Users look through this part for air bubbles in a pump's glass cylinder, yet the reagent behind it may be light-sensitive. It lies flush in a nearly round housing about 40 mm across, in a shield-shaped recess 1.2 mm deep: measured from the valve block's top and the pump's front, the recess runs from a tip at 13.8 mm, through 47° to each side at 23 mm, to about 70° at its upper edge at 47.2 mm. A ledge 1 mm thick backs the rim, with 1.7 mm holes running straight back at heights of 16 and 45 mm on the centre line, 45 mm at ±16.3 mm and 24.4 mm at ±12.6 mm; the outside is splashed and wiped with 70% ethanol, and 3,000 are needed a year.

Seeing in while keeping harmful light out calls for a tint. Clear brown polycarbonate shows the liquid's level and bubbles but holds back much of the blue and violet light.

The piece curves round the housing and carries pegs, so it is injection moulded. It is 1.2 mm thick, which brings it flush, and its outline leaves about 0.2 mm in the recess, except at the tip.

Six pegs of 1.4 mm place it while the glue sets. They have 0.15 mm of play a side in their holes, and pass through the 1 mm ledge. All six run straight back instead of square to the curved skin, so the window goes on in one straight push and the mould needs no slides for them.

The lower tip is cut to a small flat at 14.4 mm. The gate sits there, and the 0.6 mm left below it in the recess hides the gate's stub.

The model, in FreeCAD:

```python
"""Window."""

from math import radians, tan
import FreeCAD as App
import Part
from FreeCAD import Vector

WALL = 2.2
GATE_SINK = 0.4
SECTIONS = [(6, 19.5, 0.55), (154, 21.7, 0.72)]  # z, half width, fullness (0.55 is a circle)
WINDOW_T = 1.2
WINDOW_R = 2.5
WINDOW_EDGE = [(70, 47), (64, 35), (47, 23), (25, 16.3), (0, 14)]  # degrees from the front, z
WINDOW_FOOT = WINDOW_EDGE[-1][1] + GATE_SINK  # its tip has a flat for the gate
PEG_D, PEGS = 1.4, [(0, 45), (0, 16), (-16.3, 45), (16.3, 45), (-12.6, 24.4), (12.6, 24.4)]


def bezier(*poles):
    curve = Part.BezierCurve()
    curve.setPoles(list(poles))
    return curve.toShape()


def housing_body(inset):
    """Round at the foot and fuller toward the roof, with draft."""
    wires = []
    for z, half, fullness in SECTIONS:
        a = half - inset
        quarter = [(a, 0), (a - 0.25, fullness * a), (fullness * a + 0.25, a), (0, a)]
        edges = []
        for sx, sy in ((1, 1), (-1, 1), (-1, -1), (1, -1)):
            poles = [Vector(sx * x, sy * y, z) for x, y in quarter]
            if sx != sy:
                poles.reverse()
            edges.append(bezier(*poles))
        wires.append(Part.Wire(edges))
    return Part.makeLoft(wires, True, True)


def window_wedge():
    """The window's shield shape, fanning out from the pump's axis."""
    wires = []
    for far in (3, 24):
        half = [(far * tan(radians(angle)), z) for angle, z in WINDOW_EDGE]
        x, top = half[0]
        half[0] = (0.98 * x, top - WINDOW_R)
        points = [Vector(px, -far, pz) for px, pz in half]
        points += [Vector(-px, -far, pz) for px, pz in half[-2::-1]]
        edge = Part.BSplineCurve()
        edge.interpolate(points)
        left = Vector(-0.75 * x, -far, top)
        right = Vector(0.75 * x, -far, top)
        wires.append(Part.Wire([
            edge.toShape(),
            bezier(points[-1], Vector(-x, -far, top), left),
            Part.LineSegment(left, right).toShape(),
            bezier(right, Vector(x, -far, top), points[0]),
        ]))
    return Part.makeLoft(wires, True, True)


pegs = Part.makeCompound([
    Part.makeCylinder(PEG_D / 2, 25, Vector(x, 0, z), Vector(0, -1, 0)) for x, z in PEGS
])

window = window_wedge().common(housing_body(0))
window = window.cut(Part.makeBox(50, 50, WINDOW_FOOT, Vector(-25, -25, 0)))
window = window.cut(housing_body(WINDOW_T).cut(pegs.cut(housing_body(WALL + 0.6))))

result = window.removeSplitter()
Part.show(result)
```
